The two rear landing legs of a spraying drone are tied together by one cross member, 300 a year, which keeps them from spreading. Clamps on the legs have round 18 mm seats on a common level axis; from the aircraft's centreline each seat runs from 154.7 mm out to a shoulder at 206.7 mm. A hard landing puts 480 N along the member, and two people may lift the empty aircraft by its cross members, which puts 200 N on the middle of this one; it lives in mud, spray and rinsing water.

Lifting is worse than landing. Taken as a beam between the shoulders, 200 N in the middle gives 200 × 413 / 4 = 20.7 N m. An 18 mm tube with a 1.5 mm wall has a section modulus of 296 mm³, so it sees 70 MPa, comfortable for 6063-T6. The landing load adds little: 480 N on 78 mm² is about 6 MPa.

The seats fix the outside at 18 mm, so I buy tube of that size, saw it square and anodise it. No holes are needed, since the clamps grip the plain surface, and nothing weakens the middle.

The length is 413.4 mm, about 0.1 mm less than the distance between shoulders. The tube drops in without spreading the legs, yet meets a shoulder at once when they are pushed together.

CAD program (build123d, mm):

```python
"""Rear brace, drawn along z with its middle, which lies on the aircraft's centreline, at the origin. KNEE and up_leg are reckoned in the leaning plane of a skid and its legs: x aft, y up the leg. SKID_PLANE and brace_end are in the aircraft's own axes: x to the right, y aft, z up."""

import math
from build123d import *

Y = Vector(0, 1, 0)
BEAM_Y = 258.5
LEG_WALL = 1.5
SKID_X = 262
SKID_Z = 28
SPLAY = 10
SOCKET_BOLT_Z = 436
KNEE = (312, 124)
BRACE_D, BRACE_Z = 18, {"Front": 203, "Rear": 228}
BRACE_STOP = 20  # from the leg's axis to the shoulder in its clamp


def outline(points, plane=Plane.XY, radius=0):
    """A sketch of a polygon, with its corners rounded."""
    clockwise = sum(a[0] * b[1] - a[1] * b[0] for a, b in zip(points, [*points[1:], points[0]])) < 0
    with BuildSketch(plane) as sketch:
        Polygon(*(points[::-1] if clockwise else points), align=None)
        if radius:
            fillet(sketch.vertices(), radius)
    return sketch.sketch


def turn(profile, mode=Mode.ADD):
    """Revolves a half section (radius, z) about z."""
    revolve(outline(profile, Plane.XZ), Axis.Z, mode=mode)


def across(size):
    return -size / 2, size / 2


def tube_section(bore, outside, z0, z1):
    return [(bore / 2, z0), (outside / 2, z0), (outside / 2, z1), (bore / 2, z1)]


def up_leg(z):
    """Where a leg's axis is at height z, in the plane of its skid."""
    bolt = Vector(BEAM_Y, (SOCKET_BOLT_Z - SKID_Z) / math.cos(math.radians(SPLAY)))
    return Vector(*KNEE) + (bolt - Vector(*KNEE)) * (((z - SKID_Z) / math.cos(math.radians(SPLAY)) - KNEE[1]) / (bolt.Y - KNEE[1]))


SKID_PLANE = Plane((SKID_X, 0, SKID_Z), x_dir=Y, z_dir=(math.cos(math.radians(SPLAY)), 0, math.sin(math.radians(SPLAY))))


def brace_end(end):
    """Where a brace's axis meets that of the right leg."""
    return SKID_PLANE.from_local_coords(up_leg(BRACE_Z[end]))


end = "Rear"

with BuildPart() as brace:
    length = round(2 * (brace_end(end).X - BRACE_STOP) - 0.1, 1)
    turn(tube_section(BRACE_D - 2 * LEG_WALL, BRACE_D, *across(length)))

result = brace.part
```
